The face of a small magnetic camera comes within a millimetre of strong magnets and sometimes touches them. This part frames the sensor chip and takes the contact.

- It is glued to a circuit board, 24 x 24 mm, and may not reach beyond it.
- The chip stands 1.8 mm off the board. It is 16 mm square, centred, with 2 mm corner radii, and must stay just below the contact face.
- Four M1.6 screws hold the board at ±10 mm from its middle. Their heads are 3 mm wide and 1.6 mm high and must stay reachable.
- It must not disturb the field or short the board.
- 25 cameras a year.

Metal could short the board, and steel would bend the field, so I choose phenolic laminate: insulating, non-magnetic and hard enough to rub on a magnet. At 25 a year it is milled from 2 mm sheet.

The thickness settles the protection. The chip lies 0.2 mm under the face and the screw heads 0.4 mm, so on a flat magnet that spans the window the rim touches first, yet the sensor loses almost no distance. A smaller magnet, a corner or a domed face can enter the window and strike the chip. The rim can't prevent that, so the camera must be kept clear of such magnets.

Stock 2 mm laminate can be about 0.2 mm thin, which would use up the chip's recess. Measure the sheet before milling and reject any under 1.9 mm; that keeps the chip at least 0.1 mm below the face.

The window is 17 mm square, 0.5 mm clear of the chip all round. Each corner is cut away from 8 mm outward, with a 2 mm inner radius that leaves 0.5 mm round a screw head and lets a key reach it. Between window and notch a neck of only about 1 mm remains. It holds the four sides together until the glue does.

CAD program (build123d, mm):

```python
"""Sensor rim."""

from build123d import *

CUBE = 24
CUBE_R = 2
RIM_T = 2
RIM_WINDOW = 17
RIM_NOTCH_D = 4
CUBE_SCREWS = [(i * 10, j * 10, RIM_T) for i in (-1, 1) for j in (-1, 1)]

with BuildPart() as rim:
    with BuildSketch():
        Rectangle(CUBE, CUBE)
        RectangleRounded(RIM_WINDOW, RIM_WINDOW, CUBE_R, mode=Mode.SUBTRACT)
        with Locations(*[(x * 1.2, y * 1.2) for x, y, _ in CUBE_SCREWS]):
            RectangleRounded(2 * RIM_NOTCH_D, 2 * RIM_NOTCH_D, RIM_NOTCH_D / 2, mode=Mode.SUBTRACT)
    extrude(amount=RIM_T)

result = rim.part
```
